Under a bench furnace, the base housing is open between two inward lips that leave a gap 184 mm wide; this part closes it, keeps fingers from mains parts and lets cooling air in. The housing's underside is flat over 240 × 240 mm, and from its centre M4 threads lie at (±105, 0) for the cover alone and at (±105, ±104) for screws that also hold the feet, each foot pressing with about 30 N. The air leaves through 1,760 mm² of slots in the rear wall, the furnace stands indoors, the cover comes off for service, and 3,000 a year are needed.

Each foot presses the cover against a lip directly above it, so the sheet is squeezed there and not bent, and flat 1.2 mm DC01 steel is enough. Laser cutting makes outline, slots and holes together.

At 236 × 237.6 mm the cover stays inside the housing's underside and overlaps each lip by 26 mm. Six 4.5 mm holes match the M4 threads.

Air should cross the base before it leaves at the rear, so the 13 slots lie towards the front, centred 70 mm ahead of the middle. Each is 4 × 56 mm, too narrow for a finger. Together they open about 2,870 mm², 1.6 times the outlet, so the inlet doesn't choke the flow.

The part in CadQuery (millimetres):

```python
"""Cover."""

import cadquery as cq

T = 1.2
CLEAR = {3: 3.4, 4: 4.5, 6: 6.6}
BASE_D = 240
FOOT_X = 105
FOOT_Y = 104
COVER_W = 236
VENT_W, VENT_L, VENT_PITCH = 4, 56, 10
FEET = [(x, y) for x in (-FOOT_X, FOOT_X) for y in (-FOOT_Y, FOOT_Y)]
COVER_SCREWS = [(-FOOT_X, 0), (FOOT_X, 0)]


cover = (
    cq.Workplane("XY")
    .box(COVER_W, BASE_D - 2 * T, T, centered=(True, True, False))
    .edges("|Z")
    .fillet(4)
    .faces(">Z")
    .workplane(origin=(0, -70, 0))
    .rarray(VENT_PITCH, 1, 13, 1)
    .slot2D(VENT_L, VENT_W, 90)
    .cutThruAll()
    .faces(">Z")
    .workplane(origin=(0, 0, 0))
    .pushPoints(FEET + COVER_SCREWS)
    .hole(CLEAR[4])
)

result = cover
```
